A linear axis pulls itself along an open toothed belt that is anchored in a block at each end. This piece holds the belt's teeth there and passes the pull on to the aluminium block.
- Belt: HTD 5M, 5 mm pitch, 25 mm wide, teeth down, 2.06 mm deep. One tooth is centred 17.5 mm from the block's inner face.
- Pull: 1,000 N toward the inner face.
- Pocket in the block: 25.6 mm wide, running 33.5 mm outward from the inner face, where it is open. Its outer corners have a 3.5 mm radius.
- A slot crosses the pocket's floor, 10.2 mm wide and 2.2 mm deep, centred 17.5 mm from the inner face.
- The belt's land between its teeth lies 3.4 mm above the floor. A plate presses the belt down with 5 kN.
- 600 a year.

The pocket is open on the side the belt pulls toward, so the floor's cross slot has to take the force. I give the clip a tenon 10 mm wide and 2 mm high that drops into it. Over the clip's 25.4 mm width the pressure on the aluminium is 1,000/(2 × 25.4) = 20 MPa.

There is room for seven grooves at 5 mm pitch. The outermost runs out at the clip's end, but its loaded flank is whole, so each tooth carries about 143 N. The clip is 3.5 mm thick, which lets its ribs sink 0.1 mm into the belt when the plate presses. Under a groove 1.34 mm of steel is left. Three teeth pull on that section at most: 430/(1.34 × 25.4) = 13 MPa.

It is milled from C45 flat bar. The grooves have round floors of 1.5 mm radius, so a ball mill cuts them, and a chamfer mill flares the rib edges by 0.4 mm so they don't cut the belt. It is blackened and then oiled: the oil held in the black layer keeps rust off indoors.

The model, in FreeCAD:

```python
"""Belt clip. Its inner end lies on x = 0, level with the block's inner face; its seat on z = 0."""

import FreeCAD as App
import Part
from FreeCAD import Vector

BLOCK_T = 35
CLIP_L, CLIP_W, CLIP_T, CLIP_R, CLIP_GROOVES = 33.3, 25.4, 3.5, 3.5, 7
CLIP_FLARE = 0.4
TENON_W, TENON_H = 10, 2  # under the clip; it takes the belt's pull into the block
BELT_PITCH = 5
GROOVE_DEPTH = 2.16
GROOVE_R = 1.5


def clip_grooves():
    return [BLOCK_T / 2 + (k - CLIP_GROOVES // 2) * BELT_PITCH for k in range(CLIP_GROOVES)]


mouth = GROOVE_R + CLIP_FLARE

clip = Part.makeBox(CLIP_L, CLIP_W, CLIP_T, Vector(0, -CLIP_W / 2, 0))
corners = [
    e for e in clip.Edges
    if e.BoundBox.XMin > CLIP_L - 0.01 and e.BoundBox.ZLength > CLIP_T - 0.01
]
clip = clip.makeFillet(CLIP_R, corners)

tenon = Part.makeBox(
    TENON_W, CLIP_W, TENON_H, Vector((BLOCK_T - TENON_W) / 2, -CLIP_W / 2, -TENON_H)
)
clip = clip.fuse(tenon).removeSplitter()

# Groove profile, open above the clip's top
y = -CLIP_W
z_arc = CLIP_T - GROOVE_DEPTH + GROOVE_R
sides = Part.makePolygon([
    Vector(-GROOVE_R, y, z_arc),
    Vector(-GROOVE_R, y, CLIP_T - CLIP_FLARE),
    Vector(-mouth, y, CLIP_T),
    Vector(-mouth, y, CLIP_T + 1),
    Vector(mouth, y, CLIP_T + 1),
    Vector(mouth, y, CLIP_T),
    Vector(GROOVE_R, y, CLIP_T - CLIP_FLARE),
    Vector(GROOVE_R, y, z_arc),
])
bottom = Part.Arc(
    Vector(GROOVE_R, y, z_arc),
    Vector(0, y, CLIP_T - GROOVE_DEPTH),
    Vector(-GROOVE_R, y, z_arc),
).toShape()
groove = Part.Face(Part.Wire(sides.Edges + [bottom])).extrude(Vector(0, 2 * CLIP_W, 0))

clip = clip.cut([groove.translated(Vector(x, 0, 0)) for x in clip_grooves()])

result = clip.removeSplitter()
Part.show(result)
```
